Small job: the collar that sits on each end of the two leg posts in a toy walker, between the side plate and the leg.

The post is a cross of two 2.5 mm sheets (2.3 to 2.7 in practice), 8 mm wide at this place. The side plate's outer face is 11.9 mm from the toy's centre plane, and the post's own shoulder bears on the plate's inner face. The collar must hold the plate against that shoulder and cover the plate's cross-shaped opening, which is 10 mm wide. The post's 10 mm step, which fills that opening, ends 11.9 mm from the centre plane, however thick the plate is. The leg's inner face comes as close as 15.2 mm from the centre plane and should not rub here in normal walking. Keep the collar within 20 mm across.

A pupil fits it by hand and it has to stay there without glue. 80,000 a year, four to a kit.

There are 3.3 mm between plate and leg, so a disc of the 2.5 mm plywood used for the rest fits with 0.8 mm to spare. It is laser-cut and painted.

To hold the plate against the shoulder, the ring must meet the plate before the end of the post's 10 mm step. With that step 2.5 mm long, the ring stops 0.2 mm short of a 2.3 mm plate. A flat ring that grips the 8 mm post can't pass the wider step, so the cure lies in the post: its designer is asked to shorten the step from 2.5 to 2.2 mm at each end before the kit is cut. The step then ends 11.6 mm from the centre plane and the thinnest plate's face lies at 11.7 mm, so the ring meets the plate with 0.1 mm to spare. The ring itself stays the same.

The hole is a cross for the 8 mm post. Its arms are 0.08 mm shorter than the post is wide, so the grip is between cut edges and doesn't depend on the sheet's thickness. The arms are 2.75 mm wide to let in thick sheet, with pairs of crush nibs that steady a thin one.

The corners of the plate's opening lie on a circle of about 10.3 mm. At 15 mm across, the ring reaches 2.4 mm beyond them, and at least 3.3 mm of wood remains outside its own cross.

CAD program (FreeCAD, mm):

```python
"""Post ring, drawn flat about the post's axis, from z = 0 to the sheet's thickness.

Either face can go against the side plate, 11.9 mm from the toy's centre plane.
"""

import FreeCAD as App
import Part
from FreeCAD import Vector

T = 2.5  # plywood, 2.3 to 2.7 as bought
GRIP = 0.08  # interference of a pushed joint, between cut edges, so that any sheet holds
SLIP = 0.25  # the arms of the cross are so much wider than the sheet
NIB_R, NIB_IN = 0.5, 1  # crush nibs steady the sheet in a pushed slot and give way to a thick one
POST_JOURNAL = 8  # the post's 10 mm step behind it is to be 2.2 mm long, so that the ring reaches the thinnest plate
RING_D = 15


def add_nibs(slot, places):
    """A pair of crush nibs at each of these places along a slot."""
    return slot.cut([
        Part.makeCylinder(NIB_R, T, Vector(x, side * ((T - GRIP) / 2 + NIB_R), 0))
        for x in places for side in (-1, 1)
    ])


def make_socket(length):
    """A slot whose ends grip the cut edges of a tab of that length."""
    slot = Part.makeBox(length - GRIP, T + SLIP, T, Vector(-(length - GRIP) / 2, -(T + SLIP) / 2, 0))
    return add_nibs(slot, (NIB_IN - length / 2, length / 2 - NIB_IN))


def cut_cross(body, width):
    """A hole that is a push fit on a post's step of that width."""
    socket = make_socket(width)
    for angle in (0, 90):
        body = body.cut(socket.rotated(Vector(0, 0, 0), Vector(0, 0, 1), angle))
    return body


ring = cut_cross(Part.makeCylinder(RING_D / 2, T), POST_JOURNAL)

result = ring
Part.show(result)
```
